The long hand of a dial indicator turns on this arbor, 10.3 turns a stroke. Heights count from the rear jewel's inner face. The front jewel's inner face is at 4.4 mm; both jewels are 1.2 mm thick with 1.0 mm bores. A 49-tooth wheel must drive the arbor 49/12 turns for each of its own, at 9.19 mm centres; the arbor drives a 30-tooth wheel at 6.34 mm. Both are module 0.3, shifted in by 0.4 module, and lie from 0.4 to 1.4 mm. Another wheel passes 2.4 mm from the axis, from 1.9 mm up. The hand's hub, of 0.95 mm bore, grips from 7.45 to 8.70 mm and ends at 10.05; it is pressed on with 90 N and puts up to 14 N mm on the arbor at snap-back. 1,500 a year.

The ratio fixes 12 teeth. So few would be undercut, so they are shifted out by 0.4 module, which also matches the wheels. The teeth run from 0.2 to 1.7 mm and cover both wheels with end shake to spare.

Shoulders 2.02 mm across stand 0.05 mm off each jewel. The pivots are 0.965 mm: free in the 1.0 mm jewels and 0.015 mm tight in the hub. One parallel diameter thus serves both. Above the grip the end tapers 1:20 to about 0.90 mm, which enters the hub freely and leads it on.

Snap-back twists the pivot with 16 × 14 / (π × 0.965³) = 79 MPa, and pressing the hub on squeezes it with 90 / 0.73 = 123 MPa. Hardened 420 stainless carries both and resists wear in the jewels. It is turned, hobbed, hardened, and ground on the pivots. The core beside the teeth is below their root, so the hob runs out freely.

The model, in FreeCAD:

```python
"""Centre pinion, at its height in the indicator: the rear jewel's inner face is at z = 12.1."""

from math import acos, cos, degrees, pi, radians, sin, tan

import FreeCAD as App
import Part
from FreeCAD import Vector

PRESS = 0.02


def polar(r, angle, z=0):
    return Vector(r * cos(radians(angle)), r * sin(radians(angle)), z)


CASE_TOP = 16.5
HAND_T = 0.2
LONG_HUB = (3.7, 0.9, 2, 0.25, 1.5)
LONG_HAND_Z = 21.05
HUB_BORE = 0.95
PIVOT_TAPER = 1 / 20
MODULE = 0.3
BACKLASH, SHIFT = 0.03, 0.4  # pinions are shifted out, wheels in
PINION = 12
WHEEL_T = 1
WHEEL_Z = 12.5
ARBOR_D = 2
JEWEL_H = 1.2
END_SHAKE = 0.05
PIVOT_D = HUB_BORE + 0.015  # runs in its jewel, and is tight in a hand's hub, ISO 286 H7/s6
BRIDGE_Z = 12.1


def turned(*points):
    """A body of revolution about z, from (radius, z) corners."""
    corners = [Vector(r, 0, z) for r, z in points]
    profile = Part.Face(Part.makePolygon(corners + corners[:1]))
    return profile.revolve(Vector(0, 0, 0), Vector(0, 0, 1), 360)


def shaft(*steps, lead=0.1, taper=0):
    """Corners of a stepped shaft from (diameter, z from, z to), with both ends chamfered. The last step may taper."""
    points = [(d / 2, z) for d, z0, z1 in steps for z in (z0, z1)]
    (r0, z0), (r1, z1) = points[0], points[-1]
    r1 -= taper * (z1 - lead - points[-2][1]) / 2
    return list(dict.fromkeys([(0, z0), (r0 - lead, z0), (r0, z0 + lead), *points[1:-1], (r1, z1 - lead), (r1 - lead, z1), (0, z1)]))


def tip_d(teeth, shift):
    return MODULE * (teeth + 2 + 2 * shift)


def gear(teeth, shift, z=0):
    """Outline of a 20 degree involute gear at height z, with a tooth on +x."""
    pitch, tip = MODULE * teeth / 2, tip_d(teeth, shift) / 2
    base, root = pitch * cos(radians(20)), pitch - MODULE * (1.25 - shift)
    start, thickness = max(base, root), MODULE * (pi / 2 + 2 * shift * tan(radians(20))) - BACKLASH / 2
    middle = (start + tip) / 2

    def involute(r):
        return tan(acos(base / r)) - acos(base / r)

    def flank(r, side, k=0):
        half = thickness / (2 * pitch) + involute(pitch) - involute(max(r, base))
        return polar(r, 360 * k / teeth + side * degrees(half), z)

    outline = []
    for k in range(teeth):
        if root < base:
            outline.append(Part.LineSegment(flank(root, -1, k), flank(base, -1, k)))
        outline += [
            Part.Arc(flank(start, -1, k), flank(middle, -1, k), flank(tip, -1, k)),
            Part.Arc(flank(tip, -1, k), polar(tip, 360 * k / teeth, z), flank(tip, 1, k)),
            Part.Arc(flank(tip, 1, k), flank(middle, 1, k), flank(start, 1, k)),
        ]
        if root < base:
            outline.append(Part.LineSegment(flank(base, 1, k), flank(root, 1, k)))
        outline.append(Part.Arc(flank(root, 1, k), polar(root, 360 * (k + 0.5) / teeth, z), flank(root, -1, (k + 1) % teeth)))
    return Part.Wire([curve.toShape() for curve in outline])


SEAT_D, FRONT = ARBOR_D + PRESS, CASE_TOP - END_SHAKE
REAR = BRIDGE_Z + END_SHAKE
PINION_D = tip_d(PINION, SHIFT)
WHEEL_TOP = WHEEL_Z + WHEEL_T
REAR_PIVOT = (PIVOT_D, REAR - JEWEL_H, REAR)


def hand_pivot(z, hub):
    """Parallel through the jewel and the hub's pipe, and tapered from there to the hub's top."""
    return (PIVOT_D, FRONT, z - hub[3]), (PIVOT_D, z - hub[3], z + HAND_T + hub[1])


CENTRE_ARBOR = [REAR_PIVOT, (SEAT_D, REAR, WHEEL_Z - 0.2), (PINION_D, WHEEL_Z - 0.2, WHEEL_TOP + 0.3), (SEAT_D, WHEEL_TOP + 0.3, FRONT),
                *hand_pivot(LONG_HAND_Z, LONG_HUB)]
steps = CENTRE_ARBOR
teeth = PINION
taper = PIVOT_TAPER

_, z0, z1 = steps[2]
arbor = turned(*shaft(*steps[:2], (SEAT_D + 0.5, z0, z1), *steps[3:], taper=taper))
arbor = arbor.fuse(Part.Face(gear(teeth, SHIFT, z0)).extrude(Vector(0, 0, z1 - z0))).removeSplitter()

result = arbor
Part.show(result)
```
